The working end of this pry bar turns on a 10.9 mm pin and is locked at five angles, 25° apart, with the blade 15° to 115° off the handle's line. Dimensions are from the pin's axis at mid-thickness. It sits in a 17.3 mm gap whose root is 32 mm from the axis. The lock is a nose that slides in radially along the handle's line: 7.5 mm wide at 30 mm radius, each flank leaning 6°, its end at 26 mm, covering 8.5 mm either side of mid-thickness. It presses sideways with 16.7 kN while the tip carries 4.4 kN. The tip should reach 100 to 120 mm, start in a 3 mm gap, and lever off a rounded back resting on the floor. A push-on cover with a hollow 20.8 mm deep, 13.8 mm thick at its mouth and 12.2 mm at its end, must grip the tip. Oily, gritty work; 20,000 a year.

Tooth and toe are both highly stressed, so this is a 42CrMo4 drop forging, hardened to 47 HRC and blackened. The hub is 60 mm across, 2 mm short of the gap's root, and faced to 17 mm for 0.3 mm of side clearance. Its bore is 11 mm.

Five notches are broached right through, so the nose bears on about 35 mm² at some 480 MPa. They are 4.5 mm deep, which leaves 0.5 mm under the nose: the flanks seat, not the floor. The roots have 2 mm radii.

The blade reaches 108 mm and thins to 13 mm at the tip, slightly more than the cover's hollow, so the cover pinches it. The edge is 2 mm thick. Only the back of the toe is bevelled, at 15° and nearly in line with the rounded heel, so both rest on the floor together. With all 4.4 kN on the edge, the toe sees about 1,300 MPa 6 mm back, in the middle of its inside face: the 5° draft and the rounded edges leave a section modulus of only some 20 mm³ there. That is just under the steel's yield of roughly 1,350 MPa at 47 HRC, so the toe has little in hand.

CAD program (FreeCAD, mm):

```python
"""Head."""

import FreeCAD as App
import Part
from FreeCAD import Vector
from math import copysign, cos, degrees, radians, sin, tan

DRAFT = 5
HUB_R, HUB_T = 30, 17
PIVOT_D = 11
HUB_FROM, HUB_TO = 145, 312  # the round part of the rim
HEEL_RUN, HEEL_R, BACK_X, BACK_R, THROAT_RUN, THROAT_R = 34, 17, 20, 45, 30, 50
TIP_X, TIP_W, BACK_ANGLE, HEAD_R = 108, 5, 9, 2
FORGED_HUB_T, TIP_T = 20, 13
TOE_X, TOE_Y, TOE_R, EDGE_W, BEVEL_ANGLE = 96, 8, 60, 2, 15
SETTINGS, PITCH, FOLD = 5, 25, 115  # FOLD: from straight ahead to the tightest setting
NOTCH_W, NOTCH_START = 7.5, 180 + FOLD - (SETTINGS - 1) * PITCH  # width at the rim
NOTCH_DEPTH, ROOT_R = 4.5, 2
FLANK_ANGLE = 6  # the nose seats on both flanks without play, and friction holds it there under load
FORK_T = 28
BLEND_R = 200
CAP_DEPTH = 20


def legs(corners):
    """Each corner's point, the directions into and out of it, and its radius."""
    points = [Vector(x, y, 0) for x, y, radius in corners]
    for i, point in enumerate(points):
        into = (point - points[i - 1]).normalize()
        out = (points[(i + 1) % len(points)] - point).normalize()
        yield point, into, out, corners[i][2]


def outline(corners):
    """A wire with each corner rounded to its own radius."""
    rounds = []
    for point, into, out, radius in legs(corners):
        half = into.getAngle(out) / 2
        run = radius * tan(half)
        middle = point + (out - into).normalize() * (radius / cos(half) - radius)
        rounds.append((point - into * run, middle, point + out * run))
    edges = []
    for i, (start, middle, end) in enumerate(rounds):
        edges.append(Part.LineSegment(rounds[i - 1][2], start).toShape())
        if corners[i][2]:
            edges.append(Part.Arc(start, middle, end).toShape())
    return Part.Wire(edges)


def inset(corners, distance):
    """The corners of the outline moved inwards; they run anticlockwise."""
    moved = []
    for point, into, out, radius in legs(corners):
        turn = into.cross(out).z
        corner = point + (out - into) * (distance / turn)
        moved.append((corner.x, corner.y, radius and radius - copysign(distance, turn)))
    return moved


def other_side(corners):
    return [(x, -y, radius) for x, y, radius in reversed(corners)]


def drafted_face(low, high):
    """The flat or conical face between two edges of the same kind."""
    a, b = low.valueAt(low.FirstParameter), low.valueAt(low.LastParameter)
    c, d = high.valueAt(high.LastParameter), high.valueAt(high.FirstParameter)
    if isinstance(low.Curve, Part.Circle):
        angle = degrees(low.LastParameter - low.FirstParameter)
        return Part.makeLine(a, d).revolve(low.Curve.Center, low.Curve.Axis, angle)
    return Part.Face(Part.makePolygon([a, b, c, d, a]))


def drafted_body(plan, side, radius):
    """The plan, drafted both ways from the parting and cut to the side view; edges round but for the square tip."""
    height = FORK_T * 0.75
    parting = outline(plan)
    top = outline(inset(plan, height * tan(radians(DRAFT)))).translated(Vector(0, 0, height))
    faces = [drafted_face(low, high) for low, high in zip(parting.Edges, top.Edges)]
    half = Part.makeSolid(Part.makeShell(faces + [Part.Face(parting), Part.Face(top)]))

    side_face = Part.Face(outline(side)).rotated(Vector(0, 0, 0), Vector(1, 0, 0), 90)
    side_view = side_face.translated(Vector(0, 2 * HUB_R, 0)).extrude(Vector(0, -4 * HUB_R, 0))
    body = half.fuse(half.mirror(Vector(0, 0, 0), Vector(0, 0, 1))).common(side_view)

    # the rim of both flats, without the edges straight across the blade
    rim = [e for e in body.Edges if abs(e.CenterOfMass.z) > TIP_T / 2 and e.BoundBox.XLength > 0.01]
    return body.makeFillet(radius, rim)


def on_tangent(angle, run):
    """The point that lies run along the hub's tangent at this angle."""
    a = radians(angle)
    return HUB_R * cos(a) - run * sin(a), HUB_R * sin(a) + run * cos(a)


def blade_t(x):
    return TIP_T + (FORGED_HUB_T - TIP_T) * (TIP_X - max(x, BACK_X)) / (TIP_X - BACK_X)


def bevel_y(x):
    return TOE_Y + EDGE_W + (TIP_X - x) * tan(radians(BEVEL_ANGLE))


def notch_half(r):
    """Half the width between a notch's flanks, r out from the pivot."""
    return NOTCH_W / 2 - (HUB_R - r) * tan(radians(FLANK_ANGLE))


def head_forging():
    half_turn = (HUB_TO - HUB_FROM) / 2
    plan = [(*on_tangent(HUB_FROM, HUB_R * tan(radians(half_turn))), HUB_R), (*on_tangent(HUB_TO, THROAT_RUN), THROAT_R),
            (TOE_X, TOE_Y, TOE_R), (TIP_X, TOE_Y, 0), (TIP_X, TOE_Y + TIP_W, 0),
            (BACK_X, TOE_Y + TIP_W + (TIP_X - BACK_X) * tan(radians(BACK_ANGLE)), BACK_R), (*on_tangent(HUB_FROM, -HEEL_RUN), HEEL_R)]
    top = [(x, blade_t(x) / 2, radius) for x, radius in ((TIP_X + 1, 0), (BACK_X, BLEND_R), (-HUB_R - 1, 0))]
    return drafted_body(plan, top + other_side(top), HEAD_R)


def notch_outline():
    flank = [(r, notch_half(r), radius) for r, radius in ((HUB_R - NOTCH_DEPTH, ROOT_R), (HUB_R + NOTCH_W, 0))]
    return outline(other_side(flank) + flank)


# both faces of the hub, and its bore
slab = Part.makeBox(3 * TIP_X, 4 * HUB_R, HUB_T, Vector(-1.5 * TIP_X, -2 * HUB_R, -HUB_T / 2))
bore = Part.makeCylinder(PIVOT_D / 2, 2 * HUB_T, Vector(0, 0, -HUB_T))
head = head_forging().common(slab).cut(bore)

# notches
notch = Part.Face(notch_outline()).translated(Vector(0, 0, -HUB_T)).extrude(Vector(0, 0, 2 * HUB_T))
for i in range(SETTINGS):
    head = head.cut(notch.rotated(Vector(0, 0, 0), Vector(0, 0, 1), NOTCH_START + i * PITCH))

# bevel on the back of the toe
start, end = TIP_X - 2 * CAP_DEPTH, TIP_X + 1
corners = [(start, bevel_y(start)), (end, bevel_y(end)), (end, bevel_y(start)), (start, bevel_y(start))]
bevel = Part.Face(Part.makePolygon([Vector(x, y, -HUB_T) for x, y in corners])).extrude(Vector(0, 0, 2 * HUB_T))

result = head.cut(bevel)
Part.show(result)
```
